Between the flame's chamber and the painted barrel we need a screen that keeps radiant heat off the paint while fan air cools it.

All lengths run forward from the chamber's rear edge. The chamber is 180 mm across for 410 mm, then closes in a nose that ends at 450 mm. Expect 600 °C on the tube and 700 °C on the nose. The barrel is 234.4 mm inside and starts to narrow at 458 mm.

Spacers carry the chamber inside the screen at 70 and 370 mm, at 0, 120 and 240 degrees from the bottom. The rear three take 4.2 mm tapping screws from outside; the front three must slide as the chamber grows. Four more, at 70 and 370 mm and 60 degrees either side of the bottom, carry the screen in the barrel. All ten spacers should be one part, so their height follows from your diameter. 40,000 a year.

One spacer fits both gaps only if the screen stands midway. That gives a radius of 103.9 mm outside and 103.3 mm inside, so 13.3 mm of air passes on each side.

It is a plain tube, rolled from 0.6 mm galvanised DX51D and welded along one seam. With air on both faces I estimate 150 °C, which zinc stands; that must be measured, above all beside the nose. The tube weighs 2π x 0.1036 m x 0.455 m x 0.6 mm of steel, about 1.4 kg.

Its length is 455 mm. It covers the whole nose with 5 mm over, and stops 3 mm before the barrel narrows.

Three 5 mm holes, 70 mm from the rear edge, take the screws of the rear spacers. There are none at the front, where the spacers slide on the smooth bore. The outer four spacers are welded on and need no holes here.

The part in OpenSCAD (millimetres):

```openscad
// Heat shield.

$fn = 96;

CLEAR = 5;
CHAMBER_X = -380;
SHIELD_R = 103.9; // midway between chamber and shell, so that one stay fits both gaps
SHIELD_T = 0.6;
SHIELD_L = 455;
STAY_X = [-450, -750];
INNER_STAYS = [0, 120, 240];

module shield() {
    linear_extrude(SHIELD_L)
        difference() {
            circle(r = SHIELD_R, $fn = 360);
            circle(r = SHIELD_R - SHIELD_T, $fn = 360);
        }
}

module stay_hole() {
    translate([0, -SHIELD_R, CHAMBER_X - STAY_X[0]])
        rotate([90, 0, 0])
            cylinder(d = CLEAR, h = 10, center = true);
}

difference() {
    shield();
    for (angle = INNER_STAYS)
        rotate([0, 0, angle])
            stay_hole();
}
```
